- What it does: carries the three-phase, two-pole winding of a 1 hp pump motor and leads its field, at 50 or 60 Hz.
- Datum: the core's lower face.
- Frame: aluminium, bored to 115.0 mm, with a stop shoulder 111 mm inside at 75 mm up. The core is shrunk in, and an M5 cup-point screw bites its side at 39.5 mm.
- Rotor: 59.4 mm across, 75 mm long, with 18 bars, centred by bearings outside the core.
- Winding: coils wound on formers and drawn in from the bore, wire by wire, over film liners 0.25 mm thick.
- Reaction torque: 2.1 N m in steady running.
- Yearly need: 3,000.

Sheets of M400-50A are stamped and interlocked to 75 mm, which keeps eddy losses down and gives identical slots without machining. Bore and outside are then ground: the bore to 60 mm for an even 0.3 mm air gap, the outside to 115.1 mm for 0.1 mm of shrink in the frame.

There are 24 slots, four for each phase under each pole. Their flanks run parallel to the teeth, so every tooth keeps the same 3.5 mm width and no part of it chokes the field early. The slot bottoms are round, which suits the film liner. Behind them stands a back iron of 12.95 mm, thick because a two-pole field sends half its flux round each side.

Each slot opens to the bore through a 2.2 mm mouth, wide enough to draw in single wires. The tooth tips beside it are 1 mm thick, twice the sheet, so they stamp cleanly.

The model, in build123d:

```python
"""Stator core."""

import math
from build123d import *

STATOR_R = 57.5
BORE_R = 30
CORE_L = 75
STATOR_GRIP = 0.1
SLOTS, SLOT_X, SLOT_R, TIP_X, MOUTH_W = 24, 41, 3.6, 31, 2.2


def tan(angle):
    return math.tan(math.radians(angle))


def polar(radius, angle):
    return radius * math.cos(math.radians(angle)), radius * math.sin(math.radians(angle))


def slot_face(inset, start):
    """A stator slot along +x: round at the bottom, its flanks parallel to the teeth."""
    half, r = 180 / SLOTS, SLOT_R - inset
    x, y = polar(r, 90 + half)
    narrow = y - (SLOT_X + x - start) * tan(half)
    with BuildSketch() as slot:
        with BuildLine():
            Polyline((SLOT_X + x, y), (start, narrow), (start, -narrow), (SLOT_X + x, -y))
            ThreePointArc((SLOT_X + x, -y), (SLOT_X + r, 0), (SLOT_X + x, y))
        make_face()
    return slot.sketch


stock = 0

with BuildPart() as core:
    with BuildSketch():
        Circle(STATOR_R + STATOR_GRIP / 2 + stock)
        Circle(BORE_R - stock, mode=Mode.SUBTRACT)
        with PolarLocations(0, SLOTS):
            add(slot_face(0, TIP_X), mode=Mode.SUBTRACT)
        with PolarLocations(BORE_R, SLOTS):
            Rectangle(4, MOUTH_W, mode=Mode.SUBTRACT)
    extrude(amount=CORE_L)

result = core.part
```
